- Two wiper rods meet on this one pin, which circles on a crank at up to 65 turns a minute.
- Datum: the crank's face, heights positive away from it.
- Crank: steel, 7 mm thick, with a 12.2 mm hole.
- Inner rod: a socket with a 16.15 mm spherical seat, centred at 19 mm. It is fitted from the free end and has a 12.6 mm hole through its crown.
- Outer rod: a socket with a 12.15 mm spherical seat, centred at 36 mm.
- Each socket's skirt reaches 5 mm towards the crank from its centre. A foam ring needs 6.5 mm of height below each skirt, round a smooth neck.
- Rods tilt by up to 6 degrees.
- Worst pulls, one at a time: 1580 N on the outer rod, 1300 N on the inner.
- Greased, but splashed with salt water.
- Yearly need: 200,000.

The stud is a cantilever, loaded furthest out by the larger pull, so it thickens towards the crank: a 12 mm ball on a 10 mm neck, then a 16 mm ball on a 14 mm neck. That order also lets the inner socket pass over the outer ball.

Bending at 1580 N is 1580 x 10.8 mm = 17 N m where the thin neck leaves the inner ball, or 174 MPa. It is 43 N m at the foot of the thick neck, or 160 MPa. Cold-headed 23MnB4 carries both, and induction hardening of balls and necks gives it margin and wear resistance.

A 20 mm collar, 7.5 mm high, spreads the bending over the crank's face and gives the inner foam ring its seat. The soft tail fills the 12.2 mm hole and is peened to a 17 mm head behind the crank, so nothing can unscrew. The outer ball is cut flat 5 mm above its centre.

The part in CadQuery (millimetres):

```python
"""Crank stud."""

from math import copysign
import cadquery as cq

RIVET_PLAY = 0.2
PEEN_D = 12.5
PEEN_H = 1.6
BALL_D = 12
BALL_FLAT = 5
BALL_NECK_D = 10
BALL_H = 11.5
INNER_BALL_D, INNER_NECK_D = 16, 14
STUD_CONE = 1.25
CRANK_T = 7
CRANK_BALLS = (19, 36)
CRANK_STUD_HOLE = 12.2
CRANK_STUD_COLLAR_D = 20
CRANK_PEEN_D = 17
CRANK_STUD_BALLS = [(CRANK_BALLS[0], INNER_BALL_D, INNER_NECK_D), (CRANK_BALLS[1], BALL_D, BALL_NECK_D)]


def rivet_tail(hole, shoulder, grip, peened, head=PEEN_D, height=PEEN_H, play=RIVET_PLAY):
    """Profile points from a shoulder through a plate `grip` thick (downward if negative): upset into the hole and over it, or as headed."""
    face, end = shoulder + grip, shoulder + grip + copysign(height, grip)
    if peened:
        return [(hole / 2, shoulder), (hole / 2, face), (head / 2, face), (head / 2, end), (0, end)]
    d = hole - play
    end = shoulder + (hole ** 2 * grip + head ** 2 * (end - face)) / d ** 2
    return [(d / 2, shoulder), (d / 2, end), (0, end)]


def crank_stud_foot(peened):
    collar, seat = CRANK_STUD_COLLAR_D / 2, CRANK_BALLS[0] - BALL_H
    return rivet_tail(CRANK_STUD_HOLE, 0, -CRANK_T, peened, CRANK_PEEN_D)[::-1] + [(collar, 0), (collar, seat), (INNER_NECK_D / 2 + STUD_CONE, seat)]


peened = True
foot = crank_stud_foot(peened)
balls = CRANK_STUD_BALLS

starts = [foot[-1][1] + STUD_CONE] + [z for z, _, _ in balls]
necks = [(neck / 2, level) for start, (z, _, neck) in zip(starts, balls) for level in (start, z)]
part = (
    cq.Workplane("XZ")
    .polyline([*foot, *necks, (0, starts[-1])])
    .close()
    .revolve(360, (0, 0, 0), (0, 1, 0))
)
for z, d, _ in balls:
    part = part.union(cq.Workplane("XY", origin=(0, 0, z)).sphere(d / 2))

result = part.copyWorkplane(
    cq.Workplane("XY", origin=(0, 0, starts[-1] + BALL_FLAT))
).split(keepBottom=True)
```
